The hinge pin of a latch that holds up the end of a loaded bar.

- Datum: middle of the hinge.
- Two fixed cheeks, each 20 mm thick, from 47.25 to 67.25 mm on either side, reamed to 25 mm.
- Two arms between them turn on bronze bushes with a 25.1 mm bore, each from 25 to 47 mm.
- Load: 21 kN square to the pin, shared by the arms, while the latch is still. It swings 90° almost unloaded.
- 110,000 cycles in a dry workshop.
- The pin goes in from one side, must not creep out, and must come out for a change of bushes.
- Yearly number: 15.

Each arm puts 10.5 kN on the pin, 21 mm from the middle of its cheek. That makes 223 N m, and on a 25 mm diameter about 146 MPa. Heat-treated 42CrMo4 carries this repeatedly with room. Pressure in the bushes is 10,500 / (25 x 22) = 19 MPa, modest for bronze that moves unloaded.

The shank is turned to 24.98 mm, so it slides by hand into the reamed cheeks. A head of 32 x 6 mm stops it on one side. The shank is 134.5 mm long and ends level with the far cheek, where a screw and a wide washer hold it. The M10 thread for that screw is 22 mm deep and ends just inside the bush's outer edge, so the most bent length, between the two arms, stays solid. A 1 mm chamfer leads the pin in, and blackening keeps off rust without changing the fit.

CAD program (CadQuery, mm):

```python
"""Pivot pin."""

import cadquery as cq

ARM_Y = 25
ARM_T = 20
LATCH_PIN = 25
BUSH_FLANGE = (40, 2)
CHEEK_Y = ARM_Y + ARM_T + BUSH_FLANGE[1] + 0.25
BRACKET_T = 20

PIN_END = CHEEK_Y + BRACKET_T
# A profile of (radius, place along the axis), revolved.
PIVOT_PIN_PROFILE = [
    (0, -PIN_END),
    (LATCH_PIN / 2 - 1.01, -PIN_END),
    (LATCH_PIN / 2 - 0.01, 1 - PIN_END),
    (LATCH_PIN / 2 - 0.01, PIN_END),
    (16, PIN_END),
    (16, PIN_END + 5),
    (15, PIN_END + 6),
    (0, PIN_END + 6),
]

pin = (
    cq.Workplane("XZ")
    .polyline(PIVOT_PIN_PROFILE)
    .close()
    .revolve(360, (0, 0, 0), (0, 1, 0))
    .faces("<Z")
    .workplane(origin=(0, 0, -PIN_END))
    .hole(10, 22)
)

result = pin
```
